Please design the toothed rod that drives a dental cartridge's bung. Datum: its front shoulder, at rest, on the axis; x runs backwards.

- A head, 4.5 mm long with a 2.5 mm hole 3 mm deep, goes on the front.
- The rod slides in a 5 mm bore. Behind, there is room to x = 74.1.
- A pushing pawl, 4.2 mm wide, advances it 1.6 mm a stroke from x = 2.65. It must idle after 31 strokes.
- A holding pawl has two tips 1.6 mm apart, at x = 20.3 and 21.9, 1.26 mm above the axis. Its hub comes down to 1.9 mm above the axis.
- Lines from the pawls' tips to their pins rise 16° or more. Their faces will be cut to match yours.
- A fixed 1.9 mm peg at x = 12.1, its end 1.8 mm below the axis, must stop turning and limit travel to 51 mm.

Thrust is 290 N. Steam at 134 °C; 3,000 a year.

Pawls wear a soft rack, so this is 420: milled, hardened to about 50 HRC, then ground to 4.95 mm.

The teeth repeat every 1.6 mm. Their steep faces lean 15°, less than the pawls' 16°, so load pulls the pawls in. With 23° ramps, one 82° cutter makes each gap. Crests at 1.7 mm clear the hub by 0.2, and roots at 1.15 mm clear the tips.

There are 44 roots, because the rear tip still needs one after 31 strokes; that sets the length at 73.4 mm. The tooth ahead of the 32nd root is left out, so the drive idles there.

A closed groove, 2 mm wide and 53 mm long, takes the peg. Between groove and roots some 13.6 mm² remains: 290 / 13.6 = 21 MPa in direct compression.

A 2.53 mm stud presses into the head, and the shoulder behind it takes the thrust.

The part in CadQuery (millimetres):

```python
"""Plunger."""

from math import radians, tan
import cadquery as cq

RUN = 0.05
PRESS = 0.03
BODY_X = 14.4
BORE_D = 5
NECK_R = 0.95
GUIDE_X = 31
HEAD_L = 4.5
HEAD_HOLE = 2.5
ROD_X, ROD_L, ROD_R, TRAVEL = BODY_X + HEAD_L, 73.4, (BORE_D - RUN) / 2, 51
PITCH, TEETH, CLICKS, CREST, ROOT, FIRST_TOOTH = 1.6, 44, 31, 1.7, 1.15, 21.55
RAMP, LEAN = 23, 15  # degrees: the faces lean less than the line to either pawl's pin, so the pawls hold, yet let go under load
TOOTH_ROOTS = [FIRST_TOOTH - ROD_X + tooth * PITCH for tooth in range(TEETH)]
GROOVE_W, GROOVE_FLOOR = 2 * NECK_R + 0.1, -1.65  # keeps the plunger upright and captive; the drive ends short of its end
GROOVE_X, GROOVE_L = GUIDE_X - ROD_X + TRAVEL / 2, TRAVEL + GROOVE_W
STUD_L, STUD_R = 2.3, (HEAD_HOLE + PRESS) / 2
ROD_OUTSIDE = [(-STUD_L, STUD_R - 0.15), (0.3 - STUD_L, STUD_R), (0, STUD_R), (0, ROD_R), (ROD_L - 0.5, ROD_R), (ROD_L, ROD_R - 0.5)]

rod = (
    cq.Workplane("XY")
    .polyline([(-STUD_L, 0), *ROD_OUTSIDE, (ROD_L, 0)])
    .close()
    .revolve(360, (0, 0), (1, 0))
)
above_crest = cq.Workplane("XY", origin=(0, 0, CREST)).rect(3 * ROD_L, 2 * BORE_D).extrude(BORE_D)

rise = CREST - ROOT
gaps = cq.Workplane("XZ")
for x in TOOTH_ROOTS:
    gaps = gaps.polyline(
        [(x, ROOT), (x + rise / tan(radians(RAMP)), CREST), (x - rise * tan(radians(LEAN)), CREST)]
    ).close()
gaps = gaps.extrude(BORE_D, both=True)

# the tooth that is left out
left_out = (
    cq.Workplane("XZ")
    .moveTo(TOOTH_ROOTS[CLICKS - 1], ROOT)
    .rect(PITCH, rise, centered=False)
    .extrude(BORE_D, both=True)
)

groove = (
    cq.Workplane("XY", origin=(GROOVE_X, 0, GROOVE_FLOOR))
    .slot2D(GROOVE_L, GROOVE_W)
    .extrude(-BORE_D)
)

result = rod.cut(above_crest).cut(gaps).cut(left_out).cut(groove)
```
